We need the rotating shaft of a lathe's driven tool holder, 1,000 a year. Heights are from the turret face, plus toward the tool.
1. Drive: a 10 mm slot takes a flat 14 long on an 18 mm shaft, ending at −112; 70 Nm, 4,000 rpm.
2. Bearing rings: 40 mm bore, +10 to +29; 20 mm bore, −65 to −53. A sleeve between them has a 21 mm bore that opens to 41 from −16 to 0. An M20 x 1 nut, 9.5 long, clamps the stack from behind.
3. Lip seals: 60 mm at +32.5 to +40.5; 18 mm at −82.5 to −75.5.
4. Tools: ER32 collets, shanks to 20 mm, nuts with an outside M40 x 1.5 thread, tightened to 80 Nm by spanner; adapters on four M4 screws, 49 circle.
5. Thrust 4 kN, side force 2.5 kN at the nose, which stays below +70.
6. Collet seat runout 0.005 to the bearing seats.

The collet seat, seal tracks and drive flat need a hard skin, and the shaft a tough core. That points to 16MnCr5, turned from bar, case-hardened with its threads masked, then ground.

To keep the nose short, at +59.3, the collet taper reaches down inside the front bearing, with about 6 mm of wall left under the journal. A 23 mm cavity behind it clears the tool shanks. The M40 thread is cut inside the nose.

The tang is 9.95 mm thick and at least 15 wide. At 70 Nm its shear is 70,000/(0.23 x 15 x 9.95²) = 205 MPa.

The front ring seats on a shoulder at +29. Rounded relief grooves there and at the M20 thread give the wheel and the threading tool room, and avoid sharp corners in quenching. Four rim slots, 7 mm wide and 3 deep, take a spanner, so tightening a collet doesn't load the tang.

The part in FreeCAD (millimetres):

```python
"""Spindle."""

import FreeCAD as App
import Part
from FreeCAD import Vector
from math import cos, radians, sin, sqrt, tan

BODY_Z = 41.5
EDGE = 1
BREAK = 0.3
TANG_Z, TANG_T, TANG_L, TANG_EDGE = -112, 9.95, 14, 0.5  # tang for a 10 mm drive slot
FRONT_BORE, FRONT_W = 40, 19  # ISO 355 32008 X
REAR_BORE, REAR_W = 20, 12  # ISO 355 32904
FRONT_JOURNAL, REAR_JOURNAL = FRONT_BORE + 0.007, REAR_BORE + 0.007  # middle of k5
FRONT_IN = 47
FRONT_Z, REAR_Z = 10, -65  # rear faces of the two bearings
SHOULDER_Z, SPACER_Z = FRONT_Z + FRONT_W, REAR_Z + REAR_W
RELIEF_W = 2.5
TRACK_D, SEAL_W = 60, 8
TAIL_D = 18
SEAL_Z = BODY_Z - EDGE - SEAL_W
FIT = 0.03
NOSE_D = 58
NOSE_Z = 59.3
TRACK_Z = 42
NOSE_THREAD = 40
NOSE_THREAD_L = 11
NOSE_RELIEF_D = 40.5
MOUTH_Z = NOSE_Z - 15
ER_D, ER_ANGLE, TAPER_END_D, RUN_OUT_D, RUN_OUT_W = 32, 8, 23.5, 25, 3  # run-out behind the taper
GAUGE_Z = MOUTH_Z + 2  # where the cone is 32 across: the nut clears the floor with the collet closed by 1 mm
ER_SLOPE = 2 * tan(radians(ER_ANGLE))
TAPER_Z = GAUGE_Z - (ER_D - TAPER_END_D) / ER_SLOPE
CAVITY_D, CAVITY_Z, WAIST_D, CONE_Z, CONE_L = 23, 3, 21, 1, 16
SLOT_W, SLOT_L, SLOT_FLOOR, ROOT, FILLET = 7, 10.5, 26, 0.5, 0.8
ADAPTER_CIRCLE, ADAPTER_MOUTH, ADAPTER_MOUTH_DEPTH = 49, 5.5, 1
NUT_L = 9.5
THREAD_Z, NECK_D, NECK_Z, NECK_W = REAR_Z - NUT_L, 18.6, REAR_Z - 2, 2.5  # end and relief of the nut's thread
ADAPTER_TAP = 4, 3.3, 7.5, 9.5  # under a counterbore


def polar(d, angle):
    return d / 2 * cos(radians(angle)), d / 2 * sin(radians(angle))


def drill_point(d):
    """Height of a 140 degree drill point."""
    return d / 2 * tan(radians(20))


QUARTERS = (0, 90, 180, 270)
ADAPTER_HOLES = [polar(ADAPTER_CIRCLE, 45 + a) for a in QUARTERS]
NOSE = [(NOSE_D - 2 * BREAK, NOSE_Z), (NOSE_D, NOSE_Z - BREAK), (NOSE_D, TRACK_Z + 2), (TRACK_D, TRACK_Z),
        (TRACK_D, SEAL_Z + 0.5)]
JOURNALS = [(TAIL_D - 2, TANG_Z), (TAIL_D, TANG_Z + 2), (TAIL_D, THREAD_Z - 1), (REAR_BORE, THREAD_Z),
            (REAR_BORE, NECK_Z), (REAR_JOURNAL, NECK_Z), (REAR_JOURNAL, SPACER_Z + 2), (WAIST_D - FIT, SPACER_Z + 3),
            (WAIST_D - FIT, CONE_Z - CONE_L), (FRONT_JOURNAL, CONE_Z), (FRONT_JOURNAL, SHOULDER_Z),
            (FRONT_IN, SHOULDER_Z), (FRONT_IN, SEAL_Z + 0.5)]
LEAD_IN = [(REAR_JOURNAL - 0.4, NECK_Z + NECK_W), (REAR_JOURNAL, NECK_Z + NECK_W + 0.8)]  # for the rear cone
TAPER = [(ER_D + 1, MOUTH_Z), (ER_D - (GAUGE_Z - MOUTH_Z + EDGE) * ER_SLOPE, MOUTH_Z - EDGE), (TAPER_END_D, TAPER_Z)]


def turned(section):
    """Revolves a section of (diameter, z) corners."""
    points = [Vector(d / 2, 0, z) for d, z in section]
    face = Part.Face(Part.makePolygon(points + points[:1]))
    return face.revolve(Vector(0, 0, 0), Vector(0, 0, 1), 360)


def relief(root, z, width, side=1):
    """A groove with round corners, for a piece that is quenched; side -1 puts it in a bore."""
    def point(depth, height):
        return Vector(root / 2 + side * depth, 0, z + height)

    mid = ROOT * (1 - sqrt(0.5))
    low, low_end = point(ROOT, 0), point(0, ROOT)
    high, high_end = point(ROOT, width), point(0, width - ROOT)
    open_low, open_high = point(4 * ROOT, 0), point(4 * ROOT, width)
    wire = Part.Wire([
        Part.makeLine(open_low, low),
        Part.Arc(low, point(mid, mid), low_end).toShape(),
        Part.makeLine(low_end, high_end),
        Part.Arc(high_end, point(mid, width - mid), high).toShape(),
        Part.makeLine(high, open_high),
        Part.makeLine(open_high, open_low),
    ])
    return Part.Face(wire).revolve(Vector(0, 0, 0), Vector(0, 0, 1), 360)


def ring_edge(part, d, z):
    return [e for e in part.Edges if isinstance(e.Curve, Part.Circle)
            and abs(2 * e.Curve.Radius - d) + abs(e.Curve.Center.z - z) < 0.01]


def tapped(size, drill, thread_depth, drill_depth, mouth):
    """The room of a countersunk blind thread, from z = 0 down."""
    return turned([(0, 0), (mouth, 0), (size, (size - mouth) / 2), (size, -thread_depth), (drill, -thread_depth),
                   (drill, -drill_depth), (0, -drill_depth - drill_point(drill))])


def slot_point(y, z):
    return Vector(SLOT_FLOOR, y, NOSE_Z + z)


half, straight = SLOT_W / 2, SLOT_L - SLOT_W / 2
slot_wire = Part.Wire([
    Part.makeLine(slot_point(half, -straight), slot_point(half, straight)),
    Part.Arc(slot_point(half, straight), slot_point(0, SLOT_L), slot_point(-half, straight)).toShape(),
    Part.makeLine(slot_point(-half, straight), slot_point(-half, -straight)),
    Part.Arc(slot_point(-half, -straight), slot_point(0, -SLOT_L), slot_point(half, -straight)).toShape(),
])
wrench_slot = Part.Face(slot_wire).extrude(Vector(SLOT_W, 0, 0))
wrench_slot = wrench_slot.makeFillet(ROOT, [e for e in wrench_slot.Edges if e.CenterOfMass.x < SLOT_FLOOR + 0.01])

spindle = turned([(0, NOSE_Z), *NOSE, *JOURNALS[::-1], (0, TANG_Z)])
spindle = spindle.makeFillet(FILLET, ring_edge(spindle, *JOURNALS[-1]))
spindle = spindle.cut(relief(FRONT_BORE - 2 * ROOT, SHOULDER_Z - RELIEF_W, RELIEF_W))
spindle = spindle.cut(relief(NECK_D, NECK_Z, NECK_W))
spindle = spindle.cut(turned([*LEAD_IN, (WAIST_D, NECK_Z + NECK_W)]))
# nut thread, collet taper and room for the tool's shank
spindle = spindle.cut(turned([
    (0, NOSE_Z), (NOSE_THREAD + 1, NOSE_Z), (NOSE_THREAD, NOSE_Z - 0.5), (NOSE_THREAD, MOUTH_Z), *TAPER,
    (CAVITY_D, TAPER_Z), (CAVITY_D, CAVITY_Z), (0, CAVITY_Z - drill_point(CAVITY_D))]))
spindle = spindle.cut(relief(RUN_OUT_D, TAPER_Z - RUN_OUT_W, RUN_OUT_W, -1))
spindle = spindle.cut(relief(NOSE_RELIEF_D, MOUTH_Z, NOSE_Z - NOSE_THREAD_L - MOUTH_Z, -1))
for angle in QUARTERS:
    spindle = spindle.cut(wrench_slot.rotated(Vector(0, 0, 0), Vector(0, 0, 1), angle))
adapter_tap = tapped(*ADAPTER_TAP, ADAPTER_MOUTH)
for x, y in ADAPTER_HOLES:
    floor = Vector(x, y, NOSE_Z - ADAPTER_MOUTH_DEPTH)
    spindle = spindle.cut(Part.makeCylinder(ADAPTER_MOUTH / 2, ADAPTER_MOUTH_DEPTH, floor))
    spindle = spindle.cut(adapter_tap.translated(floor))
# drive tang
for side in (-1, 1):
    y = side * (TANG_T + TAIL_D) / 2 - TAIL_D / 2
    cheek = Part.makeBox(2 * TAIL_D, TAIL_D, 2 * TANG_L, Vector(-TAIL_D, y, TANG_Z - TANG_L))
    cheek = cheek.makeFillet(1, [e for e in cheek.Edges if e.BoundBox.XLength > TAIL_D])
    spindle = spindle.cut(cheek)
spindle = spindle.removeSplitter()
spindle = spindle.makeChamfer(TANG_EDGE, [e for e in spindle.Edges if isinstance(e.Curve, Part.Line)
                                          and e.CenterOfMass.z < TANG_Z + 0.01])

result = spindle
Part.show(result)
```
